Inside the base of an industrial robot, two cable bundles twist as the robot turns. This part anchors them so that no pull reaches the plugs, and it collects the earth wires. 600 are needed a year.

Datum: inner face of the rear panel, X into the base, Z up from the base's underside.

- Panel: two 5.5 mm holes at Y ±18, Z 41. Screws come from outside and stand 5 mm proud of the inner face.
- Two block clamps side by side, their centres at X 165, each 52 mm across and 20 mm along the cable. Each has two M5 screws 38 mm apart across the cable.
- Four M5 earth studs, with room for ring terminals.
- Base floor at Z 17; inside width 192 mm.
- A fitter may pull up or down on the clamps with 200 N.
- The earth path must stay conductive for years in a dry, dusty room.

One bent strip does both jobs: a short leg against the panel and a long tongue under the clamps. It is laser cut from 5 mm S235 and bent once, with an inner radius equal to the thickness. Zinc plating leaves the surface conductive under the earth studs, which paint would not.

The width is 104 mm, exactly two clamps. The tongue is 180 mm long and ends 5 mm past them. Its underside lies at Z 22, 5 mm above the floor.

At the row of earth studs, 200 N on a 130 mm lever bends a section of 84 × 5 mm: 26 000 / 350 = 74 MPa, well below 235. Five millimetres also give M5 six pitches, so clamps, studs and panel screws all go into plain tapped holes. The studs stand 26 mm apart at X 35. The free corners are rounded to 5 mm, as cables lie beside them.

CAD program (CadQuery, mm):

```python
"""Cable bracket. Z = 0 is the tongue's underside, 22 mm above the base's underside."""

import cadquery as cq


def pair(apart, x=0, y=0):
    return [(x - apart / 2, y), (x + apart / 2, y)]


TONGUE_L = 180
TONGUE_W = 104
TONGUE_T = 5
TONGUE_LEG = 28
TONGUE_R = 5
TONGUE_SCREW_H = 19
TONGUE_TAP_D = 5
TONGUE_TAPS = pair(36, y=TONGUE_SCREW_H)
CLAMP, CLAMP_SCREWS = (52, 20, 34), pair(38)  # block clamps: across, along the cable, high
TONGUE_CLAMPS = [(165 + y, side * CLAMP[0] / 2 + x) for side in (-1, 1) for x, y in CLAMP_SCREWS]
TONGUE_EARTHS = [(35, 26 * (k - 1.5)) for k in range(4)]  # the bracket is the earth bar

part = (
    cq.Workplane("XZ")
    .polyline([(0, 0), (TONGUE_L, 0), (TONGUE_L, TONGUE_T), (TONGUE_T, TONGUE_T), (TONGUE_T, TONGUE_LEG), (0, TONGUE_LEG)])
    .close()
    .extrude(TONGUE_W / 2, both=True)
    .edges(cq.selectors.NearestToPointSelector((TONGUE_T, 0, TONGUE_T)))
    .fillet(TONGUE_R)
    .edges(cq.selectors.NearestToPointSelector((0, 0, 0)))
    .fillet(TONGUE_R + TONGUE_T)
    .edges("(>X and |Z) or (>Z and |X)")
    .fillet(TONGUE_R)
)

part = (
    part.copyWorkplane(cq.Workplane("YZ", origin=(TONGUE_T, 0, 0)))
    .pushPoints(TONGUE_TAPS)
    .hole(TONGUE_TAP_D, TONGUE_T)
    .copyWorkplane(cq.Workplane("XY", origin=(0, 0, TONGUE_T)))
    .pushPoints(TONGUE_CLAMPS + TONGUE_EARTHS)
    .hole(TONGUE_TAP_D, TONGUE_T)
)

result = part
```
